The chassis is the backbone of a bench thermal cycler of up to 5 kg. It forms a cooling-air tunnel and carries the electrics on both sides. Datum: x from the centre, y from the rear, z from the bench; mm.

- Base: floor at z 17, M3 screws from below into clinch nuts (4.2 holes) at x ±31, y 16 and 156.
- Tunnel: 84 wide inside, open at the rear. Box and roof inside it are screwed through both walls (M3) at y/z 75/37, 110/37, 18/93 and 156/93.
- Fan: 70 square, 67 bore, holes at 61.5 pitch, axis at z 60, front face at y 195.
- Left wall (x negative): supply on four 5.4 clinch spacers, 115.6 x 64.8 apart, centred at y 121.5, z 65; mains wires at y 45, z 32; earth stud at y 24, z 60.
- Right wall: control board on six 4.2 clinch spacers at y/z 25/49, 117/49, 25/86, 117/86, 184/49 and 200/97.5.
- Rear face at y 2, closing the rear of the housing and base on each side of the tunnel, out to x ±85.3 and up to z 120.3: rocker switch, 19.2 x 13, at x -62, z 92; USB-A and USB-B at x 66.4, z 70 and x 64.5, z 53.
- Inlet wiring is reached from below.
- 1,500 a year.

Nearly every neighbour hangs on a wall or stands on the floor, so one folded sheet can hold them all. It is 1.52 mm 5052-H32 aluminium, which is light and bends without cracking, laser cut and then bent.

The main shape is a U: a floor at z 17 and two walls up to z 104, 84 mm apart inside. At the rear each wall turns outward into a face at y 2, which carries the switch on one side and the USB openings on the other. The space between the faces stays open as the air outlet.

At the front the floor turns up into a fan bulkhead, 76 mm wide and up to z 98. The walls stop at y 190, short of the bulkhead, so its bend is free. A small ear carries the right wall on to y 206 for the spacer at y 200.

A 68 x 74 mm opening in the floor gives access to the inlet's wiring. The 12 mm hole in the left wall takes a grommet for the mains wires.

The model, in FreeCAD:

```python
"""Chassis."""

import math

import FreeCAD as App
import Part
from FreeCAD import Vector

WALL = 3
ALU = 1.52
PCB = 1.6
FLOOR_Z = 14
BASE_SCREWS = [(x, y) for y in (16, 156) for x in (-31, 31)]
TUNNEL_X, SKIRT_Z, WALL_Z, CHASSIS_Y, BULKHEAD_Y = 42, 86, 104, 2, 195
CHASSIS_Z, STOUT = FLOOR_Z + WALL, 5.4  # the thick-walled standoffs
CHASSIS_FACE = [(47, 17.5), (70.5, 17.5), (72.5, 42.3), (85.3, 42.3), (82.2, 102.3), (73.4, 103.3), (72, 120.3), (64.8, 120.3), (64.8, 106.7), (42.3, 106.7), (42.3, 87.6), (48.5, 87.6), (48.5, SKIRT_Z), (47, SKIRT_Z)]
BOX_SCREWS, SKIRT_SCREWS = [(75, 37), (110, 37)], [(18, 93), (156, 93)]  # y and z
SWITCH = (-62, 92)
USB_A_Z, USB_B_Z, SPARE_HOLE = 70, 53, (69, 113.5)
GROMMET, EARTH = (45, 32), (24, 60)  # y and z
FAN_BORE = 67
FAN_PITCH = 61.5
FAN_Z = 60
SUPPLY_AT = (-50, 121.5, 65)
SUPPLY_PITCH = (115.6, 64.8)
SUPPLY_POSTS = [(SUPPLY_AT[1] + a * SUPPLY_PITCH[0] / 2, SUPPLY_AT[2] + b * SUPPLY_PITCH[1] / 2) for a in (-1, 1) for b in (-1, 1)]
CONTROL_AT = (70 + PCB, 4, 102)
CONTROL_POSTS = [(y, z) for y in (25, 117) for z in (49, 86)] + [(184, 49), (200, 97.5)]


def bent(points, r):
    """Edges along the points, with the right-angled corners rounded."""
    edges, start = [], points[0]
    for p, q, s in zip(points, points[1:], points[2:]):
        u = (p - q).normalize() * r
        v = (s - q).normalize() * r
        middle = q + (u + v) * (1 - math.sqrt(0.5))
        edges.append(Part.LineSegment(start, q + u).toShape())
        edges.append(Part.Arc(q + u, middle, q + v).toShape())
        start = q + v
    return edges + [Part.LineSegment(start, points[-1]).toShape()]


def folded(points, across, t, r):
    """Sheet bent along the points of its outside, which turn left about the direction across."""
    outside = [Vector(*p) for p in points]
    normals = [across.cross(q - p).normalize() * t for p, q in zip(outside, outside[1:])]
    inside = [p + m + n for p, m, n in zip(outside, [Vector(), *normals], [*normals, Vector()])]
    edges = bent(outside, r + t)
    edges.append(Part.LineSegment(outside[-1], inside[-1]).toShape())
    edges += bent(inside[::-1], r)
    edges.append(Part.LineSegment(inside[0], outside[0]).toShape())
    return Part.Face(Part.Wire(edges)).extrude(across)


def window(x, z, width, height):
    """Cutter for a rectangular opening in the rear face, centred on x and z."""
    return Part.makeBox(width, ALU, height, Vector(x - width / 2, CHASSIS_Y, z - height / 2))


def wall_holes(side, places, d):
    """Holes through the tunnel's wall on one side; the places are y and z."""
    return [Part.makeCylinder(d / 2, 6, Vector(side * TUNNEL_X - 3, y, z), Vector(1, 0, 0)) for y, z in places]


x, front = TUNNEL_X + ALU, BULKHEAD_Y + ALU
tunnel = folded([(-x, 190, WALL_Z), (-x, 190, CHASSIS_Z), (x, 190, CHASSIS_Z), (x, 190, WALL_Z)], Vector(0, 11 - 190, 0), ALU, ALU)

bend = folded([(TUNNEL_X, 9, 17.5), (TUNNEL_X, CHASSIS_Y, 17.5), (48, CHASSIS_Y, 17.5)], Vector(0, 0, SKIRT_Z - 17.5), ALU, 5 - ALU)
strip = Part.makeBox(ALU, 2, SKIRT_Z - 21, Vector(TUNNEL_X, 9, 21))
corners = [Vector(px, CHASSIS_Y, pz) for px, pz in CHASSIS_FACE]
face = Part.Face(Part.makePolygon(corners + corners[:1])).extrude(Vector(0, ALU, 0))
face = face.cut(Part.makeCylinder(1.5, ALU, Vector(SPARE_HOLE[0], CHASSIS_Y, SPARE_HOLE[1]), Vector(0, 1, 0)))
sides = [bend, strip, face]
sides += [s.mirror(Vector(0, 0, 0), Vector(1, 0, 0)) for s in sides]

# ear behind the control board's plugs
ear = Part.makeBox(ALU, CONTROL_POSTS[-1][0] + 6 - 190, WALL_Z - 91, Vector(TUNNEL_X, 190, 91))
# fan bulkhead
bulkhead = folded([(-38, 188, CHASSIS_Z), (-38, front, CHASSIS_Z), (-38, front, FAN_Z + 38)], Vector(76, 0, 0), ALU, ALU)
chassis = tunnel.multiFuse(sides + [ear, bulkhead]).removeSplitter()

cuts = [
    window(SWITCH[0], SWITCH[1], 19.2, 13),
    window(CONTROL_AT[0] - PCB - 3.6, USB_A_Z, 8, 15.5),
    window(CONTROL_AT[0] - PCB - 5.5, USB_B_Z, 11.8, 12.8),
]

cuts.append(Part.makeCylinder(FAN_BORE / 2, ALU, Vector(0, BULKHEAD_Y, FAN_Z), Vector(0, 1, 0)))
for a in (-1, 1):
    for b in (-1, 1):
        at = Vector(a * FAN_PITCH / 2, BULKHEAD_Y, FAN_Z + b * FAN_PITCH / 2)
        cuts.append(Part.makeCylinder(2.6, ALU, at, Vector(0, 1, 0)))

opening = Part.makeBox(68, 100 - 26, ALU, Vector(-34, 26, CHASSIS_Z))  # to wire the inlet
cuts.append(opening.makeFillet(5, [e for e in opening.Edges if e.BoundBox.ZLength > ALU / 2]))
cuts += [Part.makeCylinder(4.2 / 2, ALU, Vector(px, py, CHASSIS_Z)) for px, py in BASE_SCREWS]
for side, places, d in ((-1, BOX_SCREWS + SKIRT_SCREWS, 3.6), (1, BOX_SCREWS + SKIRT_SCREWS, 3.6), (-1, SUPPLY_POSTS, STOUT), (1, CONTROL_POSTS, 4.2), (-1, [GROMMET], 12), (-1, [EARTH], 4)):
    cuts += wall_holes(side, places, d)

result = chassis.cut(cuts).removeSplitter()
Part.show(result)
```
